- Turns two arms that tip a robot's tray through 70 degrees, driven by a lever near one end.
- Datum: a cross plane; positions along the shaft, plus toward the drive.
- Ball bearings, 12 mm bore, 8 mm wide: −59 to −51 and 106 to 114.
- Arms, 8 mm thick, centred at −35 and 35; lever from 68 to 78. All have 12 mm bores and keyways for 4 x 4 x 10 mm keys, in line with each other.
- All three must keep their places along the shaft. The tray is screwed to both arms, and in each of the three an M4 set screw presses on the key.
- Jam at full tilt: the coupler pulls the lever with 1,110 N in the plane at 83, with 27 N m. Tray down: 910 N and 29 N m.
- Indoors. 3,000 a year.

With bores of 12 mm all along, the shaft is one plain diameter, ground to 11.98 mm so that arms, lever and bearings slide on from the ends. It is 181 mm long, from −63 to 118. C45 bar turns well and has the strength.

Three keyseats on one side, cut in one clamping, keep arms and lever in line. Each is 14 mm long with round ends, so that a square-ended 10 mm key fits between them.

Six circlip grooves, 11.5 mm in diameter, locate the parts: one inboard of each arm, one on each side of the lever, one outside each bearing. The tray, which ties the arms together, and the set screws keep the arms from sliding outward.

The hardest-worked place is beside the lever, where groove and keyseat meet. In a jam at full tilt, bending and torsion together give about 260 MPa there, against a yield of at least 340.

CAD program (FreeCAD, mm):

```python
"""Rock shaft. Along z from the brief's datum, plus toward the drive"""

import FreeCAD as App
import Part
from FreeCAD import Vector

LEAD = 0.5
BEARING_BORE = 12
BEARING_W = 8
SLIP = 0.02
KEY = 4
KEY_FLOOR = 3.5
ARM_Y = 35
PLATE_T = 8
LINK_T = 10
LEVER_Y = 78
PIN_L = 10
CRANK_Y = LEVER_Y + PIN_L
TILT_SHOULDER = (12, 8)
GEARBOX_Y = CRANK_Y + LINK_T + TILT_SHOULDER[1]
STAND_Y = -53
STAND_T = 12
FRAME_Y = GEARBOX_Y + BEARING_W - STAND_T / 2
SHAFT_Y, SHAFT_KEY_L, SHAFT_GROOVE = (-63, 118), 10, (11.5, 1.1)  # DIN 471 grooves
HUBS = (-ARM_Y, ARM_Y, LEVER_Y - LINK_T / 2)
SHAFT_KEYS = (*(s * (ARM_Y + (SHAFT_KEY_L - PLATE_T) / 2) for s in (-1, 1)), HUBS[2])
SHAFT_STOPS = (  # the face that each circlip stops, and the side on which the clip lies
    (LEVER_Y, 1), (LEVER_Y - LINK_T - 0.4, -1), (ARM_Y - PLATE_T / 2, -1), (PLATE_T / 2 - ARM_Y, 1), (FRAME_Y + STAND_T / 2, 1), (STAND_Y - STAND_T / 2 - 0.2, -1))
SHAFT_GROOVES = [face + side * SHAFT_GROOVE[1] / 2 for face, side in SHAFT_STOPS]


def ring(bore, d, h):
    return Part.makeCylinder(d / 2, h).cut(Part.makeCylinder(bore / 2, h))


def keyway(at):
    """A round-ended slot along z, from the key's floor outward."""
    r, half = KEY / 2, SHAFT_KEY_L / 2
    a = Vector(KEY_FLOOR, -r, at - half)
    b = Vector(KEY_FLOOR, -r, at + half)
    c = Vector(KEY_FLOOR, r, at + half)
    d = Vector(KEY_FLOOR, r, at - half)
    outline = Part.Wire([
        Part.LineSegment(a, b).toShape(),
        Part.Arc(b, Vector(KEY_FLOOR, 0, at + half + r), c).toShape(),
        Part.LineSegment(c, d).toShape(),
        Part.Arc(d, Vector(KEY_FLOOR, 0, at - half - r), a).toShape(),
    ])
    return Part.Face(outline).extrude(Vector(KEY, 0, 0))


shaft = Part.makeCylinder((BEARING_BORE - SLIP) / 2, SHAFT_Y[1] - SHAFT_Y[0], Vector(0, 0, SHAFT_Y[0]))
shaft = shaft.makeChamfer(LEAD, [e for e in shaft.Edges if isinstance(e.Curve, Part.Circle)])
for at in SHAFT_GROOVES:
    groove = ring(SHAFT_GROOVE[0], 2 * BEARING_BORE, SHAFT_GROOVE[1])
    shaft = shaft.cut(groove.translated(Vector(0, 0, at - SHAFT_GROOVE[1] / 2)))
for at in SHAFT_KEYS:
    shaft = shaft.cut(keyway(at))

result = shaft.removeSplitter()
Part.show(result)
```
